Spare needles for a portable gramophone live in a small tray that swings out of the case's front right corner. The datum is the vertical pivot pin, 3 mm across, which stands 6 mm inside the case's right face and 44 mm behind its front face.

1. It holds loose steel needles, 16 mm long, and swings 90° out to the right.
2. Closed, it continues the case's two faces and its 8 mm corner radius.
3. The frame is open at front and right. Its left side is 45.5 mm left of the pin, and its clear height is 19.5 mm.
4. A felt washer under the part, 11 mm across and 1.65 mm thick when squeezed, holds it by friction.
5. The side wall begins again 6 mm behind the pin.
6. A finger must be able to pull it from the right side.
7. 10,000 a year, in a dark colour.

Bakelite, compression-moulded, gives a dark, hard tray without paint. The side faces taper by 1° towards the bottom, and nothing undercuts the mould.

The tray is 17.8 mm high, which leaves 0.05 mm above it once the felt is squeezed. Its plan is nearly a triangle: two sides follow the case, and the third runs back at about 45° to a round heel. The heel is centred on the pin, so it turns in place beside the wall. With a 6 mm radius it would have no nominal clearance there, and the ordinary errors of the wood and the moulding would make many trays bind. Its radius is therefore 5.5 mm at the top edge, which leaves 0.5 mm. Swung out to 90°, a straight right side would lie against the wall's end in the same way, so it eases in by 0.5 mm between 12 and 6 mm in front of the pin. The price is that the closed tray lies 0.5 mm inside the case's right face for the last 6 mm before the pin. The fit must still be tried.

The hollow is also three-cornered, about 41 x 35 mm with 5 mm corner radii, so needles lie flat and can be swept out. Its floor is 2.5 mm thick. A finger pull stands 9 mm out from the right side and widens at its end for grip. The 3.1 mm pivot hole is drilled after moulding.

The model, in CadQuery:

```python
"""Needle drawer."""

from math import cos, radians, sin, tan
import cadquery as cq


def polar(r, angle):
    return (r * cos(radians(angle)), r * sin(radians(angle)))


DEPTH = 390
CORNER_R = 8
DRAWER, DRAWER_H, DRAWER_X, HEEL, FRAME_T, FELT_GAP = cq.Vector(139, -151, 39), 22.5, 92, 6, 1.5, 1.65
HEEL_R = HEEL - 0.5  # clears the side wall, which begins again HEEL behind the pin


def drafted(wire, depth, taper=1):
    """A solid from the wire down, narrowing by the taper angle."""
    foot = wire.offset2D(-depth * tan(radians(taper)), "intersection")[0].translate(cq.Vector(0, 0, -depth))
    return cq.Workplane(obj=cq.Solid.makeLoft([wire, foot], True))


def drawer_moulding():
    x, front, h = DRAWER_X + FRAME_T + 0.5 - DRAWER.x, -DEPTH / 2 - DRAWER.y, DRAWER_H - 2 * FRAME_T - FELT_GAP - 0.05
    plan = (
        cq.Workplane("XY", origin=(0, 0, h))
        .moveTo(x, front)
        .lineTo(HEEL - CORNER_R, front)
        .threePointArc(
            (HEEL - CORNER_R + CORNER_R * cos(radians(45)), front + CORNER_R - CORNER_R * sin(radians(45))),
            (HEEL, front + CORNER_R),
        )
        .lineTo(HEEL, -2 * HEEL)  # from here the side eases in, to clear the wall's end at 90°
        .lineTo(HEEL_R, -HEEL)
        .lineTo(HEEL_R, 0)
        .threePointArc(polar(HEEL_R, 67.5), polar(HEEL_R, 135))
        .lineTo(x, front + 8)
        .close()
        .val()
    )
    # a finger pull on the right side
    pull = (
        cq.Workplane("XY", origin=(HEEL, front + 17, h))
        .polyline([(-2, -2), (4.5, -2), (6, -4.5), (9, -4.5), (9, 4.5), (6, 4.5), (4.5, 2), (-2, 2)])
        .close()
        .val()
    )
    tray = (
        cq.Workplane("XY", origin=(0, 0, h))
        .polyline([(x - 2, front + 3), (HEEL - 3, front + 3), (HEEL - 3, -1)])
        .close()
        .val()
    )
    tray = tray.fillet2D(5, tray.Vertices())
    return drafted(plan, h).union(drafted(pull, h)).cut(drafted(tray, h - 2.5))


result = drawer_moulding().cut(cq.Workplane("XY").circle(1.55).extrude(DRAWER_H, both=True))
```
